I need the sheet for a small motor's core: 39 sheets of one outline make a 19.5 mm stack, so 19.5 million a year. The motor is two-pole, 230 V, 50 Hz, with a permanent magnet 19 mm across.

Set zero at the magnet's axis. The magnet turns in a plastic can, up to 22.6 mm outside where the core sits. Two ready-wound coils go below it, side by side, centred 10.25 mm left and right. Each has an opening 9.7 mm wide and must slide on from the top until it rests on the core at -37 mm. The housing's floor is at -46.7 mm.

At rest the magnet must park a few degrees off the field's axis, or the motor may not start. The stack has to hold together by itself on its way to assembly.

A one-piece U carries the flux with no joint in its path. The legs are 9.5 mm wide, and no wider at the poles, so wound coils slide on over the open ends. A 9.2 mm yoke joins them and ends at -46.2 mm.

I use M400-50A electrical steel, 0.5 mm thick and insulated on both faces to keep eddy currents within each sheet. It is stamped in a progressive die.

The poles are bored to 11.4 mm radius, 0.1 mm clear of the can. From 10° above the right pole's middle up to its tip, and from 10° below the left pole's middle down to its lower edge, the radius steps out to 12 mm. The gap to the magnet is then 1.9 mm in one part and 2.5 mm in the other, which parks the magnet off the axis.

Four half-sheared pegs, 2 mm across and 0.25 mm high, lock each sheet into the next in the die, so the stack needs no weld. With pegs on every sheet, though, each stack would lock onto the next one too, and the die would deliver one unbroken column. So a switched punch pierces four through holes, 1.98 mm across, in place of the pegs in one sheet of each stack: the end sheet on the side to which the pegs point. The holes grip the pegs of the sheet beside it, and nothing stands out to catch the next stack. The punch switches by the measured height, to keep each stack within half a sheet of 19.5 mm, and not by a count of 39, because the steel's thickness varies. The program builds both forms: the pegged sheet as `result` and the pierced one as `end_sheet`.

The part in OpenSCAD (millimetres):

```openscad
// Lamination. Electrical steel, insulated on both faces

$fn = 96;

SHEET = 0.5;
LEG_X = 10.25;
LEG_W = 9.5;
POLE_TOP = 11.5;
YOKE_TOP = -37;
YOKE_W = 9.2;
// the stepped gap parks the magnet off the field's axis
POLE_R = 11.4;
POLE_RELIEF = 12;
POLE_STEP = 10;
YOKE_Y = YOKE_TOP - YOKE_W / 2;
// half-sheared pegs lock each sheet into the next
LOCK_X = 11.5;
LOCK_Y = 8.5;
LOCK_D = 2;
LOCK_H = 0.25;
LOCK_GRIP = 0.02;
LOCKS = [for (x = [-LOCK_X, LOCK_X], y = [YOKE_Y, LOCK_Y]) [x, y]];

outer = LEG_X + LEG_W / 2;
inner = LEG_X - LEG_W / 2;
eps = 0.01;

function polar(r, angle) = r * [cos(angle), sin(angle)];

// rounds inner and outer corners alike
module fillet(r) {
    offset(r = r) offset(r = -2 * r) offset(delta = r) children();
}

module blank() {
    hull()
        for (side = [-1, 1]) {
            translate([side * (outer - 3), YOKE_TOP - YOKE_W + 3]) circle(3);
            translate([side * (outer - 4), POLE_TOP - 4]) circle(4);
        }
}

// yoke and legs around a plain round bore
module core(bore_r) {
    fillet(0.35)
        difference() {
            blank();
            translate([-inner, YOKE_TOP])
                square([2 * inner, POLE_TOP - YOKE_TOP + eps]);
            circle(bore_r, $fn = 360);
        }
}

// the two opposite sectors where the gap is wider
module relief_sectors() {
    reach = 100;
    for (turn = [0, 180])
        rotate(turn)
            polygon([[0, 0], polar(reach, POLE_STEP), [reach, reach], [0, reach]]);
}

module sheet() {
    fillet(0.25)
        union() {
            core(POLE_RELIEF);
            difference() {
                core(POLE_R);
                relief_sectors();
            }
        }
}

difference() {
    union() {
        linear_extrude(SHEET) sheet();

        // pegs
        for (p = LOCKS)
            translate(p) cylinder(d = LOCK_D, h = SHEET + LOCK_H);
    }

    // pockets
    for (p = LOCKS)
        translate([p.x, p.y, -eps])
            cylinder(d = LOCK_D - LOCK_GRIP, h = LOCK_H + eps);
}
```
